Design the upper shell of a model servo, which closes the gear room and fixes the servo to its mount. Positions in mm from the centre of the outline, z from the base, y 0 unless given.

- Body below: 28.5x13, seam and mounting face at z 17.9, locating lips 26.4x10.9 overall.
- Mount: two screws through 3.0 holes, 34.6 apart; 45 overall at most.
- Four 1.4 case screws from below at x ±12.6, y ±4.85, tips at z 22.0.
- Output bearing 6x10x2.5 at x -7.75, lower face z 24.3, up to 121 N sideways. A 6.0 shaft passes out; the horn seats at z 27.9.
- Gear pins to be held: 1.47 at x -0.575, top z 25.9, 75 N; 0.97 at x 5.8, top z 24.4. Ends chamfered 0.15.
- Gears on these pins: tops at z 23.9 and 22.4, to be stopped by the cover after 0.15 of end float.
- Largest gear: 10.64 across at x -7.75, up to z 24.05.
- Badge film 6.7x8.7.
- Yearly need: 100,000. Up to 60 °C.

The shell is a structural part: it holds the bearing and the upper ends of both pins. Glass-filled nylon, PA6-GF30, is moulded with 1.0 mm side walls, which leave 10.9 mm inside at the 10.64 mm gear.

The bearing is pressed, with 0.04 mm of interference, into a seat that opens downwards, against a shoulder under a round boss. The boss ends at z 27.6, so the horn runs 0.3 mm clear. The roof is thicker round the bearing and the larger pin. Each pin's boss ends 0.15 mm above its gear. The larger pin reaches 1.85 mm into its boss, but the lead-in and its own chamfer take 0.15 mm each. It bears on 1.47 x 1.55 mm, so 75 N gives 33 MPa.

Both sockets are only 0.8% under pin size, for a light press, and have lead-ins for the pins. The screws form their threads in 1.1 mm pilots 4.7 mm deep, 0.6 mm deeper than their tips reach.

The ears are 1.6 mm thick and 39.4 mm over the tips, and each hole opens into a slot. A raised block has a 0.1 mm deep field for the badge.

CAD program (CadQuery, mm):

```python
"""Top cover."""

import math
import cadquery as cq

CASE_L, CASE_W, HEIGHT = 28.5, 13.0, 31.1
CORNER_R, EDGE_R, BLEND_R, ROOT_R = 0.9, 0.3, 0.2, 0.3
WALL, DRAFT = 1.0, 0.5
SEAM_Z = 17.9
SCREW_X, SCREW_Y = 12.6, 4.85
PILOT_D = 1.1
PILOT_DEPTH = 4.7
LEAD_IN = 0.3
MOULD_PLAY = 0.1
ROOF_Z, EAVES_Z, RIDGE_X, RIDGE_R = 26.0, 23.5, 2.3, 6.0
EAR_T, EAR_TIP_X, EAR_KNEE_X, EAR_TAPER, EAR_R = 1.6, 19.7, 15.9, 30, 1.5
MOUNT_X, MOUNT_D, SLOT_NECK, SLOT_MOUTH = 17.3, 3.0, 2.4, 3.4
PAD_X0, PAD_X1, PAD_W, PAD_Z, PAD_R = -13.6, 0.9, 11.7, 26.5, 0.8
BOSS_D, BOSS_Z, BOSS_R = 11.2, 27.6, 0.5
BLOCK_X0, BLOCK_X1, BLOCK_W, BLOCK_Z, BLOCK_R = 2.7, 11.6, 10.9, 26.2, 1.3
BADGE_L, BADGE_W, BADGE_R, BADGE_DEPTH = 6.9, 8.9, 0.6, 0.1  # shallow field for the badge on the block
BLOCK_X = (BLOCK_X0 + BLOCK_X1) / 2
COVER_BOSS_R, CEILING_Z, SHAFT_HOLE, RING_RELIEF_D = 1.3, 24.6, 6.3, 7.4
MESH_2 = dict(module=0.25, pinion=10, wheel=41, face=0.8)
MESH_3 = dict(module=0.25, pinion=11, wheel=40, face=1.6)
MESH_4 = dict(module=0.35, pinion=12, wheel=29, face=2.6)
WHEEL_GAP = 0.2
END_FLOAT = 0.15
THRUST_H = 0.1
MIDDLE_BORE, END_BORE, PIN_PLAY, FINE_LEAD_IN = 1.5, 1.0, 0.03, 0.15
MIDDLE_PIN_D, END_PIN_D = MIDDLE_BORE - PIN_PLAY, END_BORE - PIN_PLAY
MIDDLE_PIN_L, END_PIN_L, PIN_BOSS_WALL, SKIN = 11.7, 7.0, 0.9, 0.5
COVER_PRESS = 0.008
BEARING_PRESS = 0.04
GEAR_2_L = 4.0
OUT_X = -CASE_L / 2 + CASE_W / 2
MIDDLE_X = OUT_X + MESH_4["module"] * (MESH_4["pinion"] + MESH_4["wheel"]) / 2
END_X = MIDDLE_X + MESH_3["module"] * (MESH_3["pinion"] + MESH_3["wheel"]) / 2
MOTOR_Z = 13.7
HOOD_ROOM_Z = 16.9
HOOD_Z = 18.4
MIDDLE_PIN_Z, END_PIN_Z = MOTOR_Z + SKIN, HOOD_ROOM_Z + SKIN
WHEEL_2_Z = HOOD_Z + THRUST_H
WHEEL_3_Z = WHEEL_2_Z + MESH_2["face"] + WHEEL_GAP
WHEEL_4_Z = WHEEL_3_Z + MESH_3["face"] + WHEEL_GAP
TRAIN_TOP_Z = WHEEL_4_Z + MESH_4["face"]
UPPER_BEARING = (6.0, 10.0, 2.5)
UPPER_Z = 24.3
SCREWS = [(sx * SCREW_X, sy * SCREW_Y) for sx in (-1, 1) for sy in (-1, 1)]


def plan(z, length, width, radius, x=0.0):
    """A rectangle with round corners at the height z."""
    outline = cq.Sketch().rect(length, width).vertices().fillet(radius).reset()
    return cq.Workplane("XY", origin=(x, 0, z)).placeSketch(outline)


def disc(z, diameter, x=0.0):
    return cq.Workplane("XY", origin=(x, 0, z)).circle(diameter / 2)


def room(z, boss_r, inset=0.0):
    """The inside of a shell between the four screw bosses, drawn in by inset at the height z."""
    x1, y1 = CASE_L / 2 - WALL - inset, CASE_W / 2 - WALL - inset
    x0, y0 = SCREW_X - boss_r - inset, SCREW_Y - boss_r - inset
    points = [(x1, -y0), (x1, y0), (x0, y0), (x0, y1), (-x0, y1), (-x0, y0),
              (-x1, y0), (-x1, -y0), (-x0, -y0), (-x0, -y1), (x0, -y1), (x0, -y0)]
    wire = cq.Wire.makePolygon([cq.Vector(x, y, z) for x, y in points], close=True)
    on_boss = [v for v in wire.Vertices() if max(abs(v.X) - x1, abs(v.Y) - y1) < -0.001]
    wire = wire.fillet2D(boss_r + inset, on_boss)
    on_wall = [v for v in wire.Vertices() if max(abs(v.X) - x1, abs(v.Y) - y1) > -0.001]
    return wire.fillet2D(ROOT_R - inset, on_wall)


def mouth(z, diameter, x=0.0, y=0.0, size=LEAD_IN):
    """The lead-in of a bore that opens downwards at the height z."""
    return cq.Solid.makeCone(diameter / 2 + size, diameter / 2 - size, 2 * size,
                             cq.Vector(x, y, z), cq.Vector(0, 0, 1))


def above_roof(drop):
    """All that lies over the cover's roof, lowered by drop."""
    fall = (ROOF_Z - EAVES_Z) / (CASE_L / 2 - RIDGE_X)
    return (
        cq.Workplane("XZ", origin=(0, CASE_W, 0))
        .polyline([(-CASE_L, ROOF_Z - drop), (RIDGE_X, ROOF_Z - drop),
                   (CASE_L, ROOF_Z - drop - fall * (CASE_L - RIDGE_X)),
                   (CASE_L, HEIGHT), (-CASE_L, HEIGHT)])
        .close()
        .extrude(2 * CASE_W)
        .edges(cq.selectors.NearestToPointSelector((RIDGE_X, 0, ROOF_Z - drop)))
        .fillet(RIDGE_R)
    )


# Place, diameter and upper end of each pin, and the face of its boss
sockets = [(MIDDLE_X, MIDDLE_PIN_D, MIDDLE_PIN_Z + MIDDLE_PIN_L, TRAIN_TOP_Z + END_FLOAT),
           (END_X, END_PIN_D, END_PIN_Z + END_PIN_L, HOOD_Z + GEAR_2_L + END_FLOAT)]
room_inset = (ROOF_Z - SEAM_Z) * math.tan(math.radians(DRAFT))
gear_room = cq.Workplane(
    obj=cq.Solid.makeLoft([room(SEAM_Z, COVER_BOSS_R), room(ROOF_Z, COVER_BOSS_R, room_inset)], True)
)
gear_room = gear_room.cut(above_roof(WALL))
gear_room = gear_room.cut(  # the roof is thicker round the bearing and the middle pin
    cq.Workplane("XY", origin=(PAD_X1 - CASE_L, 0, CEILING_Z))
    .box(CASE_L, CASE_W, ROOF_Z, centered=(False, True, False))
)
gear_room = gear_room.union(
    plan(EAVES_Z - WALL, BLOCK_X1 - BLOCK_X0 - 2 * WALL, BLOCK_W - 2 * WALL, ROOT_R, BLOCK_X)
    .extrude(BLOCK_Z - BADGE_DEPTH - EAVES_Z, taper=DRAFT)
)
for x, diameter, _, boss_z in sockets:
    gear_room = gear_room.cut(
        disc(boss_z, diameter + 2 * PIN_BOSS_WALL, x).extrude(ROOF_Z - boss_z, taper=-DRAFT)
    )

# Body with its falling roof
cover = plan(SEAM_Z, CASE_L, CASE_W, CORNER_R).extrude(BOSS_Z - SEAM_Z, taper=DRAFT).cut(above_roof(0))
cover = (
    cover.edges()
    .filter(lambda e: e.BoundingBox().zmin > SEAM_Z + 1 and e.BoundingBox().ylen < CASE_W - CORNER_R)
    .fillet(EDGE_R)
)

# Ears, with their upper edges blended
tip_y = CASE_W / 2 - (EAR_TIP_X - EAR_KNEE_X) * math.tan(math.radians(EAR_TAPER))
ear = [(EAR_KNEE_X, -CASE_W / 2), (EAR_TIP_X, -tip_y), (EAR_TIP_X, tip_y), (EAR_KNEE_X, CASE_W / 2)]
ears = cq.Sketch().polygon([*ear, *[(-x, -y) for x, y in ear], ear[0]]).vertices().fillet(EAR_R).reset()
flange = (
    cq.Workplane("XY", origin=(0, 0, SEAM_Z))
    .placeSketch(ears)
    .extrude(EAR_T, taper=DRAFT)
    .faces(">Z")
    .edges()
    .fillet(BLEND_R)
)
neck, tip = MOUNT_D / 4, EAR_TIP_X - MOUNT_X
slot = (
    disc(SEAM_Z, MOUNT_D, MOUNT_X)
    .extrude(EAR_T)
    .polyline([(neck, -SLOT_NECK / 2), (tip, -SLOT_MOUTH / 2), (tip, SLOT_MOUTH / 2), (neck, SLOT_NECK / 2)])
    .close()
    .extrude(EAR_T)
)
cover = cover.union(flange).cut(slot).cut(slot.rotate((0, 0, 0), (0, 0, 1), 180))

# Pad, bearing boss and the block over the smaller pin's gear
pad = (
    plan(ROOF_Z - WALL, PAD_X1 - PAD_X0, PAD_W, PAD_R, (PAD_X0 + PAD_X1) / 2)
    .extrude(PAD_Z - ROOF_Z + WALL, taper=DRAFT)
    .faces(">Z")
    .edges()
    .fillet(BLEND_R)
)
boss = disc(ROOF_Z, BOSS_D, OUT_X).extrude(BOSS_Z - ROOF_Z, taper=DRAFT).faces(">Z").edges().fillet(BOSS_R)
block = (
    plan(EAVES_Z, BLOCK_X1 - BLOCK_X0, BLOCK_W, BLOCK_R, BLOCK_X)
    .extrude(BLOCK_Z - EAVES_Z, taper=DRAFT)
    .faces(">Z")
    .edges()
    .fillet(EDGE_R)
)
cover = cover.union(pad).union(boss).union(block)
cover = cover.cut(plan(BLOCK_Z, BADGE_L, BADGE_W, BADGE_R, BLOCK_X).extrude(-BADGE_DEPTH))

# Gear room, bearing seat, pin sockets and screw pilots
cover = (
    cover.cut(gear_room)
    .cut(disc(UPPER_Z, UPPER_BEARING[1] - BEARING_PRESS, OUT_X).extrude(UPPER_BEARING[2]))
    .cut(disc(UPPER_Z, RING_RELIEF_D, OUT_X).extrude(UPPER_BEARING[2] + MOULD_PLAY))
    .cut(disc(UPPER_Z, SHAFT_HOLE, OUT_X).extrude(BOSS_Z - UPPER_Z))
    .cut(mouth(CEILING_Z, UPPER_BEARING[1] - BEARING_PRESS, OUT_X))
)
for x, diameter, top, boss_z in sockets:
    bore = diameter * (1 - COVER_PRESS)
    cover = cover.cut(disc(boss_z, bore, x).extrude(top + MOULD_PLAY - boss_z))
    cover = cover.cut(mouth(boss_z, bore, x, size=FINE_LEAD_IN))
cover = cover.cut(
    cq.Workplane("XY", origin=(0, 0, SEAM_Z)).pushPoints(SCREWS).circle(PILOT_D / 2).extrude(PILOT_DEPTH)
)
for x, y in SCREWS:
    cover = cover.cut(mouth(SEAM_Z, PILOT_D, x, y))

result = cover
```
